Design the outer wall of a crawler's track frame. Coordinates are mm forward of the sprocket axis and above ground.

- Six lower roller axles end on it at (230 + 226k, 140), and two upper ones at (325, 565) and (1125, 565). Each is held by an M12 screw.
- The sprocket, 384 mm across, is centred at (0, 270) and goes on sideways past the finished frame.
- The belt's inner face runs at height 50.
- A roof plate joins the wall, its top at 299. On it stands a fuel tank from 450 to 1,060, its side 5 mm inside the wall.
- An upright cross plate, 10 mm thick, is welded by its edge to the wall's inner face, from 1,098 to 1,108 and between heights 190 and 281.
- Three M10 screws at 1,518, 1,573 and 1,628, height 168, hold a guide that is set up to 2 mm up or down.
- Openings: an access slot at (1038, 262) under a lid with two M8 screws 126 mm apart, and a 40 mm sight hole at (1406, 266).

Loads: 6 kN at a roller, 43 kN lengthwise at recoil, which a bulkhead at 1,232 brings in and the wall carries rearward. Mud everywhere. 120 a year.

With this many holes in one plane, and 120 pieces a year, a laser-cut plate needs no tooling. I use 8 mm S355. At the access slot only 217 mm of its height are left, and the 43 kN of recoil makes 43,000 / (217 × 8) = 25 MPa.

The lower edge lies at 62, which is 12 mm above the belt. At the rear, a bite of 200 mm radius round the sprocket's axis lets the 384 mm sprocket pass sideways.

Two humps rise to 600 to hold the upper rollers, with 28 mm of metal above their holes. Between them the edge drops to 305, just over the roof. A full-height wall would leave a 5 mm slot beside the tank, where mud packs.

Roller screws get 13.5 mm holes. The guide's screws get upright slots with 4 mm of travel, for the 2 mm each way. The lid's two holes are tapped M8. The front one, at 1,101, opens onto the edge of the cross plate, whose weld would run into the thread. So the holes are tapped before welding, and the cross plate's welds must end at height 248, 10 mm below this hole. Above it, the same gap would leave only 5 mm of edge, too short for a weld, so that stays bare. That leaves 58 of the edge's 91 mm welded. The limit is noted at the lid's holes in the model, and belongs on the frame's weld drawing too.

The model, in OpenSCAD:

```openscad
// Frame outer plate.

$fn = 192;

// clearance holes, ISO 273
CLEAR_10 = 11;
CLEAR_12 = 13.5;

SPROCKET = [0, 270];
SPROCKET_R = 170;
ROLLERS = [for (k = [0:5]) [230 + 226 * k, 140]];
TOP_ROLLERS = [[325, 565], [1125, 565]];
OUTER_T = 8;
FRAME_TOP = 305;
FRAME_BOTTOM = 62;
FRAME_FRONT = 1718;

// outline corners: [x, y, radius]
FRAME_FORE = [
    [1150, 600, 28], [1165, 500, 30], [1335, 470, 20], [1335, FRAME_TOP, 20],
    [FRAME_FRONT, FRAME_TOP, 30], [FRAME_FRONT, FRAME_BOTTOM, 45]
];
FRAME_WINDOW = [
    [280, 490, 40], [296, 600, 28], [354, 600, 28], [368, 490, 40],
    [425, FRAME_TOP, 20], [1080, FRAME_TOP, 15], [1080, 490, 40], [1090, 600, 28]
];
OUTER_PLATE = concat(
    [[165, 75, 15], [165, 415, 0]],
    FRAME_WINDOW,
    FRAME_FORE,
    [[240, FRAME_BOTTOM, 200]]
);

RAIL_BOLTS = [for (k = [0:2]) [1518 + 55 * k, 168]];
RAIL_SET = 2;
HATCH = [1038, 262];
HATCH_SCREWS = [-63, 63];  // tapped M8 before welding; the cross plate's welds end at height 248, 10 below the front hole, and its edge stays bare from there up
SIGHT_HOLE = [1406, 266, 40];

eps = 1;

function xy(p) = [p[0], p[1]];
function unit(v) = v / norm(v);

// The points of the arc that rounds corner p between its neighbours.
function corner(before, p, after) =
    p[2] == 0 ? [xy(p)] :
    let (
        a = unit(xy(before) - xy(p)),
        b = unit(xy(after) - xy(p)),
        half = acos(a * b) / 2,
        reach = p[2] / tan(half),
        centre = xy(p) + unit(a + b) * p[2] / sin(half),
        s = xy(p) + a * reach - centre,
        e = xy(p) + b * reach - centre,
        start = atan2(s[1], s[0]),
        sweep = atan2(s[0] * e[1] - s[1] * e[0], s * e),
        steps = max(2, ceil(abs(sweep) / 360 * $fn))
    )
    [for (i = [0:steps])
        let (t = start + sweep * i / steps)
        centre + p[2] * [cos(t), sin(t)]];

// An outline through its corners, with their radii.
module outline(points) {
    n = len(points);
    polygon([for (k = [0:n - 1])
        each corner(points[(k + n - 1) % n], points[k], points[(k + 1) % n])]);
}

module holes(points, diameter) {
    for (p = points)
        translate(p) circle(d = diameter);
}

// A slot of the given overall length and width.
module slot(centre, length, width, angle) {
    translate(centre) rotate(angle) hull()
        for (side = [-1, 1])
            translate([side * (length - width) / 2, 0]) circle(d = width);
}

module frame_holes() {
    holes(concat(ROLLERS, TOP_ROLLERS), CLEAR_12);
    for (p = RAIL_BOLTS)
        slot(p, 2 * RAIL_SET + CLEAR_10, CLEAR_10, 90);
}

rotate([90, 0, 90])
    difference() {
        linear_extrude(OUTER_T, center = true) outline(OUTER_PLATE);
        linear_extrude(OUTER_T + 2 * eps, center = true) {
            holes([SPROCKET], 2 * SPROCKET_R + 60);
            frame_holes();
            holes([xy(SIGHT_HOLE)], SIGHT_HOLE[2]);
            slot(HATCH, 90, 26, 0);
            holes([for (u = HATCH_SCREWS) HATCH + [u, 0]], 8);
        }
    }
```
